- One half of a weather collar round the pan drive of a hanging camera head. It gives access to fuses and a circuit board, and must come off sideways while the head hangs.
- Datum: the pan axis; heights are above the head's tilt axis.
- A fixed neck of 130 mm runs up through the top. A rubber ring on it seals on the collar's top face, at 248 mm.
- Fixing: the edge of a fixed deck, radius 130.7 mm, height 204 to 210 mm. Its M3 threads are at mid-thickness, at 7.5, 67.5, 112.5 and 172.5 degrees from one end of the seam.
- Inside, parts reach a radius of 125 mm close to the deck, and a height of 233 mm further in.
- Below, a turning lip of radius 133.5 mm rises to 141 mm, from a flat at 125 mm. A 2.3 mm pile strip will seal it.
- The other half meets it at a 1 mm foam-filled seam through the axis.
- Rain. Two a year.

Rain must not follow the turning lip inward, so the collar's skirt hangs down outside it. The skirt ends at 127 mm and overlaps the lip by 14 mm. Its inside radius of 135.5 mm leaves a 2 mm gap for the pile strip.

Above the skirt the wall steps in to an inside radius of 131 mm and sits on the deck's edge, where four 3.4 mm holes take the screws. The top closes to a radius of 65.4 mm round the neck.

Ending 0.5 mm short of the seam plane, the half shell encloses less than half the neck and draws straight off.

The form is stepped, bevelled and ribbed, and two a year never repay a mould, so it is printed in PA12 with a 3 mm wall, then painted. Upright ribs every 15 degrees and a bead stand just over 1 mm proud of the outside.

CAD program (build123d, mm):

```python
"""Pan hatch."""

from math import cos, radians, sin, sqrt, tan
from build123d import *

FITTING_PLAY = 0.3
YOKE_WALL = 2.5
YOKE_MOUTH_R = 131
UPSTAND_GAP = 2
SEAM = 1
COVER_R, COVER_T, COVER_TOP, COVER_BOTTOM, COVER_BEVEL, COVER_BEND = 134, 3, 248, 127, 16, 10
COVER_STEP, SKIRT_FROM, SKIRT_R = (88, 3), 152, YOKE_MOUTH_R + YOKE_WALL + UPSTAND_GAP  # radius and drop of the step in its top
RIB_PITCH, RIB_W, RIB_H, RIB_TOP, BEAD_Z = 15, 3, 1.2, 222, 186
COVER_SEAM = 30  # the seam's angle on the head; it cuts through two ribs, and the halves draw off sideways while the head hangs
SOCKET_Z = 190
SOCKET_D = (14, 18)
SOCKET_BOSS = (27, 6)
NECK_D = 130
DECK_Z = 204
DECK_T = 6
CLEAR = {3: 3.4, 4: 4.5, 5: 5.5, 6: 6.6, 8: 9, 10: 11, 12: 13.5, 16: 17.5}
FLIP = Rot(180, 0, 0)
DOWN = (Align.CENTER, Align.CENTER, Align.MAX)


def frame(origin, z=(0, 0, 1), x=None):
    return Location(Plane(origin, x_dir=x, z_dir=z))


def flipped(places):
    return [p * FLIP for p in places]


def drill(places, d, depth):
    with Locations(*places):
        Cylinder(d / 2, depth, align=DOWN, mode=Mode.SUBTRACT)


def walk(moves, t=0, start=(0, 0), heading=0, lift=0):
    """Points and headings along the underside of a sheet t thick, or lift above it. A move is a length, or (inner radius, angle)."""
    x, y, out = *start, []
    for move in [0, *moves]:
        if isinstance(move, tuple):
            r = move[0] + t if move[1] > 0 else -move[0]
            a, b = radians(heading), radians(heading + move[1])
            x, y, heading = x + r * (sin(b) - sin(a)), y - r * (cos(b) - cos(a)), heading + move[1]
        else:
            x, y = x + move * cos(radians(heading)), y + move * sin(radians(heading))
        out.append(((x - lift * sin(radians(heading)), y + lift * cos(radians(heading))), heading))
    return out


def path(moves, *how):
    stops = walk(moves, *how)
    return [Edge.make_tangent_arc(a, (cos(radians(h)), sin(radians(h))), b) if isinstance(move, tuple) else Edge.make_line(a, b)
            for move, (a, h), (b, _) in zip(moves, stops, stops[1:])]


def sheet_section(moves, t, start=(0, 0), heading=0):
    with BuildSketch(Plane.XZ) as sketch:
        with BuildLine():
            under, over = path(moves, t, start, heading), path(moves, t, start, heading, t)
            add(under + over)
            Line(under[0] @ 0, over[0] @ 0)
            Line(under[-1] @ 1, over[-1] @ 1)
        make_face()
    return sketch.sketch


def joggle(offset, r, t, angle):
    """The moves that set a sheet over by offset, and the length that they take."""
    bends, a = 2 * r + t, radians(abs(angle))
    straight = (offset - bends * (1 - cos(a))) / sin(a)
    return [(r, angle), straight, (r, -angle)], bends * sin(a) + straight * cos(a)


RADIAL = lambda angle, r, z: Rot(0, 0, angle) * frame((r, 0, z), (1, 0, 0), (0, 1, 0))
COVER_SCREW_ANGLES = [RIB_PITCH * k for k in (0.5, 4.5, 7.5, 11.5)]
COVER_SCREWS = lambda r, z: [RADIAL(a, r, z) for a in COVER_SCREW_ANGLES]
COVER_HOLE = NECK_D + 0.8
COVER_LEAD = COVER_BEND * tan(radians(22.5))
STEP_MOVES, STEP_RUN = joggle(COVER_STEP[1], COVER_BEND, COVER_T, -20)
SKIRT_MOVES, SKIRT_RUN = joggle(SKIRT_R - COVER_R + COVER_T, COVER_T, COVER_T, 45)
COVER_FOLD = [COVER_STEP[0] - COVER_HOLE / 2, *STEP_MOVES, COVER_R - COVER_T - COVER_BEVEL - COVER_LEAD - COVER_STEP[0] - STEP_RUN, (COVER_BEND, -45), COVER_BEVEL * sqrt(2) - 2 * COVER_LEAD, (COVER_BEND, -45),
              COVER_TOP - COVER_STEP[1] - COVER_T - COVER_BEVEL - COVER_LEAD - SKIRT_FROM, *SKIRT_MOVES, SKIRT_FROM - SKIRT_RUN - COVER_BOTTOM]


def cover_section():
    return sheet_section(COVER_FOLD, COVER_T, (COVER_HOLE / 2, COVER_TOP - COVER_T))


sockets = []

seats = [RADIAL(a - COVER_SEAM, COVER_R, SOCKET_Z) for a in sockets]
with BuildPart() as part:
    revolve(cover_section(), revolution_arc=180)
    with BuildSketch(Plane.XZ):
        with Locations((COVER_R, BEAD_Z)):
            Circle(RIB_H)
    revolve(revolution_arc=180)
    with Locations(*[RADIAL(a, COVER_R, (SKIRT_FROM + RIB_TOP) / 2) for a in range(0, 181, RIB_PITCH)]):
        Box(RIB_W, RIB_TOP - SKIRT_FROM, 2 * RIB_H + 0.2)
    split(bisect_by=Plane.XZ.offset(-SEAM / 2), keep=Keep.BOTTOM)
    drill(COVER_SCREWS(COVER_R, DECK_Z + DECK_T / 2), CLEAR[3], 2 * COVER_T)
    for seat, d in zip(seats, SOCKET_D):
        with Locations(seat):
            Cylinder(SOCKET_BOSS[0] / 2, SOCKET_BOSS[1], align=DOWN)
        drill(flipped([seat]), SOCKET_BOSS[0] - 1, 2 * RIB_H)
        drill([seat], d + FITTING_PLAY, SOCKET_BOSS[1])

result = part.part
```
